The upright sides of a refrigerator door need a seal that a cook can replace by hand. It runs 1,558 mm along the sealing line and joins 640 mm level strips at the corners. On the door it is held by a plastic retainer with a slot 2.6 mm wide through a 1.6 mm lip, and a room behind it 5.4 wide that ends 6.8 mm below the retainer's face. With the door shut, that face stands 11.8 mm from a flat steel frame, which is free for 19 mm inward of the line and 25 outward. A 9 x 3 mm magnetic strip, pulling 20 N/m, must be carried inside and reach the steel even where the gap varies. On the hinge side the seal also slides sideways as the door turns. It meets grease, cold and cleaning agents. Make 6,000 a year.

Sealing, holding the magnet and gripping the door can all be done by one soft section, so the gasket is extruded in TPE and mitred, ready for welding at the corners.

The magnet lies in a closed room, 9.2 x 3.1 mm, with only 0.5 mm of skin between it and the frame, since pull drops quickly with distance. Below it, bellows with walls of about 0.5 mm let the magnet draw out to the steel where the gap is wider.

A thin lip beside the magnet points inward and stands 2.9 mm higher than the shut gap, so it is always bent against the frame. It is the only part under squeeze; the magnet's face just rests there.

The dart at the back is 4 mm wide for the 2.6 mm slot. It is hollow, so it folds through under a thumb and then opens behind the lip.

The part in CadQuery (millimetres):

```python
"""Side gasket."""

import cadquery as cq

DOOR_Z = 136
DOOR_TOP = 1744
DOOR_BACK = -13
DOOR_H = DOOR_TOP - DOOR_Z
SEAL_IN = 25
WING = 1.2
SEAL_H = DOOR_H - 2 * SEAL_IN
GASKET_H, SQUEEZE = -DOOR_BACK - WING, 2.9


def both_sides(*half):
    return [*half, *[(-x, y) for x, y in reversed(half)]]


DART = both_sides((1.1, 0), (1.1, -1.7), (2, -1.7), (2, -2.4), (0.7, -6))
GASKET = [(9, GASKET_H), (-1.6, GASKET_H), (-1.6, GASKET_H - 2), (-8.6, GASKET_H + SQUEEZE), (-9, GASKET_H + SQUEEZE - 0.4), (-1.6, GASKET_H - 2.7),  # the lip points inward, and trails at the hinge
          (-1.6, 7.8), (-9, 7.8), (-9, 7), (-4, 4), (-9, 1), (-9, 0), *DART[::-1], (9, 0), (9, 1), (4, 4), (9, 7)]
GASKET_ROOMS = [[(-0.9, GASKET_H - 3.6), (8.3, GASKET_H - 3.6), (8.3, GASKET_H - 0.5), (-0.9, GASKET_H - 0.5)],  # for the magnet
                both_sides((8, 1), (3, 4), (8.3, 7.2)),  # bellows, soft enough for the magnet to draw out
                both_sides((0.3, -5.4), (1.4, -2.3), (0.5, -2.3), (0.5, 0))]  # the dart is hollow, and folds through the retainer's slot under a thumb
length = SEAL_H

strip = cq.Workplane("XY").polyline(GASKET).close()
for room in GASKET_ROOMS:
    strip = strip.polyline(room).close()
strip = strip.extrude(length / 2 + 20, both=True)

# both ends are mitred at 45 degrees, longest at +x
mitre = (
    cq.Workplane("XZ")
    .polyline([(-10, -length / 2 + 10), (10, -length / 2 - 10), (10, length / 2 + 10), (-10, length / 2 - 10)])
    .close()
    .extrude(20, both=True)
)

result = strip.intersect(mitre)
```
